The HDPE spray tank of a drone, 200 a year, is moulded without a thread and needs a separate filler neck that seals to it for life against crop chemicals. From the top of the tank's stub, which is 44 mm across, has a 38 mm opening and stands 6 mm above the roof, the neck rises to a screw cap with a 44 × 3 mm thread, 8 mm of which engages; the cap's skirt hangs 23 mm below the neck's mouth and must not touch the roof. A 30 mm filling lance has to pass, and a flat seal lies on the mouth.

A permanent joint to an HDPE tank is best welded, so the neck is HDPE too and is spun onto the stub. That calls for a round part, and at this volume it is turned, threaded and bored from bar.

A spigot of 37.9 mm, 3 mm long, drops into the 38 mm opening and centres the neck while it spins. The shoulder round it is the weld face. The weld squeezes out a bead there, and the cap's skirt, 44.6 mm inside, has to pass it with 0.3 mm to spare all round. So the bead is trimmed flush with the 44 mm neck after welding; left on, it would stop the cap short of its seal.

The neck is 19 mm high from shoulder to mouth, and 1 mm of that is stock for the weld, which melts off some 0.5 to 1 mm of height. On the 6 mm stub, the mouth first stands 25 mm above the roof, and the weld is stopped when it stands 24 mm above, which leaves 1 mm under the cap's skirt. With a neck of 18 mm, that gap would shrink to 0.5 mm or to nothing.

The bore is 34 mm, giving the lance 2 mm all round. It leaves 5 mm of wall under the thread's crest and a flat rim for the seal. A 1 mm chamfer at the mouth starts the cap.

The part in CadQuery (millimetres):

```python
"""Spray neck."""

import cadquery as cq

SPRAY_NECK = (143, 44, 170, 34)  # y, thread diameter, top, opening
NECK_FOOT = 152
NECK_SPIGOT = 3
NECK_STEP = 3
NECK_MELT = 1  # stock at the shoulder, which the spin weld melts off


def neck_profile(neck):
    """z = 0 is the neck's top."""
    r, foot = neck[1] / 2, NECK_FOOT - neck[2] - NECK_MELT
    return [(r - 1, 0), (r, -1), (r, foot), (r - NECK_STEP - 0.05, foot), (r - NECK_STEP - 0.05, foot - NECK_SPIGOT)]


neck = SPRAY_NECK

profile = neck_profile(neck)
bore = neck[3] / 2
ring = (
    cq.Workplane("XZ")
    .polyline([(bore, profile[0][1]), *profile, (bore, profile[-1][1])])
    .close()
    .revolve(360, (0, 0, 0), (0, 1, 0))
)

result = ring
```
